This is the fixed base and column of a bench carousel for six pipettes. Heights are from the bench, radii from the column's axis.

- A steel spindle stands on the axis, its end held in the column's top at 232 mm. That end is 17.5 mm deep: 10 mm thick over the top 1.5 mm, then 8 mm, with a groove 6.5 mm in diameter from 4.5 to 7 mm down.
- A rotor turns round the column's top. Its bore is 40.2 mm wide at 203 mm and 39.6 mm at 232 mm.
- A steel disc, 136 mm across, lies at 4.5 to 9.5 mm and is clamped from below. Round each of the cover's four screws it has a 12.5 mm hole, in which a well of the cover rises to 9.1 mm.
- A cover, 179 mm across, lies at 2.5 to 4.5 mm. Four 3.5 mm thread-forming screws at radius 34 mm hold it, their tips at 20 mm.
- Pipettes hang at radius 72 mm; stay below 24 mm there.
- Loads: 100 N upward on the spindle, 360 N mm tilt.
- At most 210 mm across; wiped with 70% ethanol; no finishing after forming.
- 20,000 a year.

The column has to hold the spindle against 100 N and show no seam to the cleaning cloth, so I mould cone and column as one piece in ASA, round the spindle. Plastic fills the spindle's groove: 100 N on 17 mm² is 5.9 MPa, with no clamp to relax. A boss 16 mm across surrounds it, tied to the column by six ribs.

The column narrows from 24.4 to 18.6 mm in radius. That gives the long core about 1.6° of draft and keeps the top clear of the rotor. The outer walls are about 2.5 mm thick, and a 10 mm radius blends column into cone. At radius 72 mm the cone is about 14 mm high.

Underneath, eight ribs 1.3 mm thick press on the disc, and outer ribs meet the cover. Four cored bosses take the screws. They are slimmer than the disc's holes, so the ribs alone clamp it. The gate sits on the column's top, where the rotor hides it.

The model, in FreeCAD:

```python
"""Stand."""

import math

import FreeCAD as App
import Part
from FreeCAD import Vector

WALL = 2.5
DRAFT = 0.6
BASE_R, RIM_Z, RIM_TOP, CONE_TOP, BLEND_R = 92.5, 2, 8, 26.5, 10
COLUMN_R, COLUMN_TOP_R = 24.4, 18.6
COLUMN_TOP = 232  # the column goes on inside the rotor
POST_R, POST_Z = 8, 212  # boss moulded round the spindle
BASE_RIBS, POST_RIBS, RIB, RIB_H, RIB_START, RING_RIB_R = 8, 6, 1.3, 17.5, 30, 56
COVER_Z = 2.5
COVER_T = 2
BALLAST_R = 68
BALLAST_T = 5
BALLAST_Z = COVER_Z + COVER_T
BOSS_Z = BALLAST_Z + BALLAST_T
SCREWS, SCREW_R, SCREW_D, SCREW_L = 4, 34, 3.5, 13
ROTOR_Z, ROTOR_H = 206.5, 102.5
NOTCH_H = 15.5
HUB_L = 48
HUB_TOP = ROTOR_H - NOTCH_H
HUB_Z = HUB_TOP - HUB_L
BEARING_BORE = 8
COLLAR_D, COLLAR_Z, JOURNAL_D, TIP_CHAMFER = 10, -1.5, BEARING_BORE - 0.02, 1
ANCHOR_D, ANCHOR_END, GROOVE_D, GROOVE_Z, GROOVE_W = 8, -17.5, 6.5, -7, 2.5
TAP_D, TAP_PITCH, TAP_DEPTH, DRILL_DEPTH = 4, 0.7, 12, 14.5
SHOULDER_Z = ROTOR_Z + HUB_Z - COLUMN_TOP
SPINDLE_TOP = SHOULDER_Z + HUB_L - 0.5  # 0.5 mm below the top of the rotor's upper bearing, so that a screw in the spindle's end clamps the inner rings of both its bearings


def turned(*points):
    """The solid turned from a profile of (radius, z) points; a third number is the fillet radius of that corner."""
    corners = [Vector(p[0], 0, p[1]) for p in points]
    edges = []
    position = corners[0]
    for i in range(1, len(points)):
        corner = corners[i]
        if len(points[i]) == 3:
            radius = points[i][2]
            back = (corners[i - 1] - corner).normalize()
            ahead = (corners[(i + 1) % len(corners)] - corner).normalize()
            half = back.getAngle(ahead) / 2
            start = corner + back * (radius / math.tan(half))
            middle = corner + (back + ahead).normalize() * (radius / math.sin(half) - radius)
            end = corner + ahead * (radius / math.tan(half))
            edges.append(Part.LineSegment(position, start).toShape())
            edges.append(Part.Arc(start, middle, end).toShape())
            position = end
        else:
            edges.append(Part.LineSegment(position, corner).toShape())
            position = corner
    edges.append(Part.LineSegment(position, corners[0]).toShape())
    return Part.Face(Part.Wire(edges)).revolve(Vector(0, 0, 0), Vector(0, 0, 1), 360)


def polar(shape, count):
    """Copies of the shape, evenly spaced round the z axis."""
    return [shape.rotated(Vector(0, 0, 0), Vector(0, 0, 1), 360 * i / count) for i in range(count)]


def make_rib(start, end, z, thickness):
    """A rib along x that widens upwards by the draft."""
    wires = []
    for height in (0, RIB_H):
        grow = height * math.tan(math.radians(DRAFT))
        x1, x2, y = start - grow, end + grow, thickness / 2 + grow
        wires.append(Part.makePolygon([Vector(x1, -y, z + height), Vector(x2, -y, z + height),
                                       Vector(x2, y, z + height), Vector(x1, y, z + height),
                                       Vector(x1, -y, z + height)]))
    return Part.makeLoft(wires, True, True)


def stand_room():
    """The hollow under the stand, between its ribs and bosses."""
    ceiling = COLUMN_TOP - WALL
    room = turned((0, RIM_Z), (BASE_R - WALL, RIM_Z),
                  (BASE_R - WALL - 0.1, RIM_TOP - 2, 1),
                  (COLUMN_R - WALL, CONE_TOP - 1.9, BLEND_R + WALL),
                  (COLUMN_TOP_R - WALL, ceiling, 1),
                  (POST_R + 0.2, ceiling, 1), (POST_R, POST_Z, 1), (0, POST_Z))
    # ring rib
    ring_z, ring_h = BOSS_Z + 0.5, 9
    wide = (RIB + 0.2) / 2
    narrow = wide - ring_h / math.tan(math.radians(89))
    room = room.cut(turned((RING_RIB_R - narrow, ring_z), (RING_RIB_R + narrow, ring_z),
                           (RING_RIB_R + wide, ring_z + ring_h), (RING_RIB_R - wide, ring_z + ring_h)))
    for start, end, z, thickness, count in ((RIB_START, BALLAST_R + 6, BOSS_Z, RIB, BASE_RIBS),  # ribs on the ballast
                                            (BALLAST_R + 1, BASE_R, BALLAST_Z, RIB + 0.1, BASE_RIBS),  # on the cover
                                            (POST_R - 1, COLUMN_TOP_R, POST_Z + 2, RIB, POST_RIBS)):  # round the spindle's boss
        room = room.cut(polar(make_rib(start, end, z, thickness), count))
    boss = Part.makeCone(SCREW_D + 0.2, SCREW_D + 0.4, RIB_H, Vector(SCREW_R, 0, BOSS_Z))
    return room.cut(polar(boss, SCREWS)).removeSplitter()


def make_spindle():
    anchor, collar, journal = ANCHOR_D / 2, COLLAR_D / 2, JOURNAL_D / 2
    spindle = turned((0, ANCHOR_END), (anchor - TIP_CHAMFER, ANCHOR_END), (anchor, ANCHOR_END + TIP_CHAMFER),
                     (anchor, GROOVE_Z), (GROOVE_D / 2, GROOVE_Z),
                     (GROOVE_D / 2, GROOVE_Z + GROOVE_W), (anchor, GROOVE_Z + GROOVE_W),
                     (anchor, COLLAR_Z), (collar, COLLAR_Z), (collar, SHOULDER_Z), (journal, SHOULDER_Z),
                     (journal, SPINDLE_TOP - TIP_CHAMFER), (journal - TIP_CHAMFER, SPINDLE_TOP), (0, SPINDLE_TOP))
    drill = Part.makeCylinder((TAP_D - TAP_PITCH) / 2, DRILL_DEPTH, Vector(0, 0, SPINDLE_TOP - DRILL_DEPTH))
    thread = Part.makeCylinder(TAP_D / 2, TAP_DEPTH, Vector(0, 0, SPINDLE_TOP - TAP_DEPTH))
    return spindle.cut(drill.fuse(thread))


stand = turned((0, RIM_Z), (BASE_R, RIM_Z), (BASE_R - 0.2, RIM_TOP, 1.5), (COLUMN_R, CONE_TOP, BLEND_R),
               (COLUMN_TOP_R, COLUMN_TOP, 1.5), (0, COLUMN_TOP))
stand = stand.cut(stand_room())
stand = stand.cut(make_spindle().translated(Vector(0, 0, COLUMN_TOP)))
screw_hole = Part.makeCone(0.4 * SCREW_D + 0.05, 0.4 * SCREW_D - 0.08, SCREW_L - 1, Vector(SCREW_R, 0, BOSS_Z))
stand = stand.cut(polar(screw_hole, SCREWS))

result = stand.removeSplitter()
Part.show(result)
```
